A battery strapped to the top plate of a quadcopter must not slide in hard turns or rub on screws. With the board stack's centre as datum and y to the nose, the plate is 35.4 mm wide, and eight button screw heads, 5.7 mm across and 1.65 high, stand on it at (±14, ±32), (±13.2, 79.5) and (±13.2, -77) mm. The rotors lift about y = -32, so the pack belongs near there; a 17 mm strap holds it at y = -12. Battery and action camera press down with 38 N at full thrust. Provide 500 a year for outdoor use.

Grip is the task, so the pad is plain rubber sheet, die-cut in one stroke and stuck to the plate. At 3 mm thick it holds the battery 1.35 mm above the screw heads.

It runs from y = -65.5 to 14, which centres it at -26, close to the rotors' line of lift, and gives the pack room to be shifted for balance. At 31.2 mm wide it stays about 2 mm inside each edge of the plate. Over roughly 2,000 mm² the 38 N comes to about 0.02 MPa, which hardly squeezes it.

The two screw heads at y = -32 fall within that outline, so a notch 6.8 mm wide and 6 deep opens round each, at y = -32. Three more notches of the same size are cut in each side, and both ends are hollowed by about 5.5 mm.

The notches round the heads are centred on them, which leaves 0.55 mm both ways. Set 0.5 mm further aft, they would leave 1.05 mm behind each head but only 0.05 mm in front, less than die-cutting and sticking by hand can keep, so a head might clamp down on the rubber.

The part in FreeCAD (millimetres):

```python
"""Battery pad."""

import math

import FreeCAD as App
import Part
from FreeCAD import Vector

PAD_T = 3
PAD_HALF = 15.6
PAD_ENDS = (-65.5, 14)
PAD_SCOOP = (11, 18)  # depth of the corner and radius of the hollow ends
PAD_NOTCHES = (-47, -32, -15, -3)  # the pair at -32 is centred on the screw heads
PAD_NOTCH = (6.8, 6)  # width, depth


def rounded(corners):
    """A face through corners (x, y, radius)."""
    points = [Vector(x, y, 0) for x, y, radius in corners]
    arcs = []
    for i, (x, y, radius) in enumerate(corners):
        corner = points[i]
        back = (points[i - 1] - corner).normalize()
        ahead = (points[(i + 1) % len(points)] - corner).normalize()
        half = back.getAngle(ahead) / 2
        reach = radius / math.tan(half)
        middle = (back + ahead).normalize() * (radius / math.sin(half) - radius)
        arcs.append((corner + back * reach, corner + middle, corner + ahead * reach))
    edges = []
    for arc, following in zip(arcs, arcs[1:] + arcs[:1]):
        edges.append(Part.Arc(*arc).toShape())
        edges.append(Part.LineSegment(arc[2], following[0]).toShape())
    return Part.Face(Part.Wire(edges))


def pad_corners():
    (rear, front), (width, depth) = PAD_ENDS, PAD_NOTCH
    notches = [corner for y in PAD_NOTCHES for corner in ((PAD_HALF, y - width / 2, 1), (PAD_HALF - depth, y - width / 2, 3.2), (PAD_HALF - depth, y + width / 2, 3.2), (PAD_HALF, y + width / 2, 1))]
    side = [(PAD_HALF - 2.5, rear, 1), (PAD_HALF, rear, 1), *notches, (PAD_HALF, front, 1), (PAD_HALF - 2.5, front, 1)]
    return [(0, rear + PAD_SCOOP[0], PAD_SCOOP[1]), *side, (0, front - PAD_SCOOP[0], PAD_SCOOP[1]), *[(-x, y, r) for x, y, r in reversed(side)]]


pad = rounded(pad_corners()).extrude(Vector(0, 0, PAD_T))

result = pad
Part.show(result)
```
